A robot joint reads its output angle at the rear, so a thin rod must carry that angle back through the hollow gear shafts. Depths run from the floor of a pocket in the output flange. The flange has a 2 mm H7 hole, 1.8 mm long with a 0.2 mm chamfer at its mouth, open to the front; it alone must keep the rod's angle. Behind it the passage is 2.4 mm wide. A lined bush of 2 mm bore, from 35.3 to 38.3 mm, turns round the rod at up to 2,080 rpm. A magnet holder with an M1.6 thread behind a plain mouth, 1.7 mm wide and 0.5 mm deep, starts at 38.95 mm, its magnet at 41.75 mm, and must come off for service. In running the rod carries only bush friction. 3,000 a year are wanted.

The rod is over twenty times as long as it is thick, and would bend away from a lathe tool. I make it from 304 wire: the head is upset, the tip extruded, the thread rolled, and seat and shank ground centreless.

It goes in from the front until its 4 × 0.8 mm head meets the pocket's floor, which sets the magnet's height. Under the head a 2.1 mm seat is ground to 2.025 mm, 0.025 mm over the hole. The grip is short, but in running it has only bush friction to resist, and at service the small torque that loosens the holder.

The rest is 1.97 mm. It runs with 0.03 mm of play in the bush and clears the passage by 0.2 mm all round. The M1.6 end passes through everything from the front, and the holder screws up to a small cone behind the thread, so it always stops at the same height.

The part in CadQuery (millimetres):

```python
"""Sensing shaft. It stands on its threaded tip, z = 0, with the head on top; the pocket's floor lies at z = 41.45.

Heights whose names end in _Z count from the actuator's rear face.
"""

import cadquery as cq

LENGTH = 56.5
CLAMP = 0.15  # the cap stands so far off the barrel, so that its screws clamp the main bearing's outer ring
COVER_H, PLATE_H, BARREL_H, CAP_H = 6.5, 5, 35 - CLAMP, 8.2
SEAM, EDGE, LEAD = 0.15, 0.2, 0.3  # chamfers: at a seam, on a free edge, into a fit
PILOT = 0.03
CAP_LIP = 1.2
BOARD_SEAT = 1.05
DEEP_DEPTH = 4.6
MAIN_BEARING = (35, 46, 5)  # crossed rollers: bore, outside, width
SHOULDER_H = 1.2
OUT_FACE = 7.5
WASHER, END_PLAY = (4.05, 8, 0.5), 0.1  # DIN 988
UPPER_SUN_BEARING = (5, 9, 2.5)
SENSING_D, SENSING_HEAD_D, SENSING_HEAD_T, SENSING_THREAD, SENSING_CONE = 2, 4, 0.8, 1.6, 0.35
SENSING_PRESS = 0.025  # H7/u6: its short seat in the flange alone keeps the output's zero
DISC_MAGNET = (3, 1)
MAGNET_GAP = 1.6
OUTPUT_HOLDER_H = 3.8
HOLDER_RELIEF = (1.7, 0.5)
BOARD_T = 1.2
WASHER_T = WASHER[2]
OUT_BAY_H = OUT_FACE + 2 * WASHER_T + END_PLAY
PLATE_Z = COVER_H
BOARD_Z = PLATE_Z + BOARD_SEAT - BOARD_T
BARREL_Z = PLATE_Z + PLATE_H
CAP_Z = BARREL_Z + BARREL_H + CLAMP
RETAINER_Z = CAP_Z + CAP_H - CAP_LIP
MAIN_BEARING_Z = RETAINER_Z - MAIN_BEARING[2]
FLANGE_Z = MAIN_BEARING_Z - SHOULDER_H - OUT_BAY_H
MAGNET_Z = BOARD_Z + BOARD_T + MAGNET_GAP
SENSING_Z = MAGNET_Z + DISC_MAGNET[1] + 0.3
SENSING_L = LENGTH - DEEP_DEPTH + SENSING_HEAD_T - SENSING_Z
SUN_SEAT_TOP = OUT_BAY_H + UPPER_SUN_BEARING[2]
SENSING_SHANK, SENSING_SEAT_D = SENSING_D - PILOT, SENSING_D + SENSING_PRESS
SENSING_NECK = MAGNET_Z + OUTPUT_HOLDER_H - SENSING_Z - SENSING_CONE * (HOLDER_RELIEF[0] - SENSING_THREAD) / (SENSING_SHANK - SENSING_THREAD)
SENSING_SEAT = (FLANGE_Z + SUN_SEAT_TOP - SENSING_Z, SENSING_L - SENSING_HEAD_T)
# half section as (radius, height), with the chamfers drawn out
SENSING_SHAFT = [
    (0, 0),
    (SENSING_THREAD / 2 - SEAM, 0),
    (SENSING_THREAD / 2, SEAM),
    (SENSING_THREAD / 2, SENSING_NECK),
    (SENSING_SHANK / 2, SENSING_NECK + SENSING_CONE),
    (SENSING_SHANK / 2, SENSING_SEAT[0] - LEAD),
    (SENSING_SEAT_D / 2, SENSING_SEAT[0]),
    (SENSING_SEAT_D / 2, SENSING_SEAT[1] - SEAM),
    (SENSING_SEAT_D / 2 + SEAM, SENSING_SEAT[1]),
    (SENSING_HEAD_D / 2 - EDGE, SENSING_SEAT[1]),
    (SENSING_HEAD_D / 2, SENSING_SEAT[1] + EDGE),
    (SENSING_HEAD_D / 2, SENSING_L - EDGE),
    (SENSING_HEAD_D / 2 - EDGE, SENSING_L),
    (0, SENSING_L),
]

shaft = cq.Workplane("XZ").polyline(SENSING_SHAFT).close().revolve(360, (0, 0, 0), (0, 1, 0))

result = shaft
```
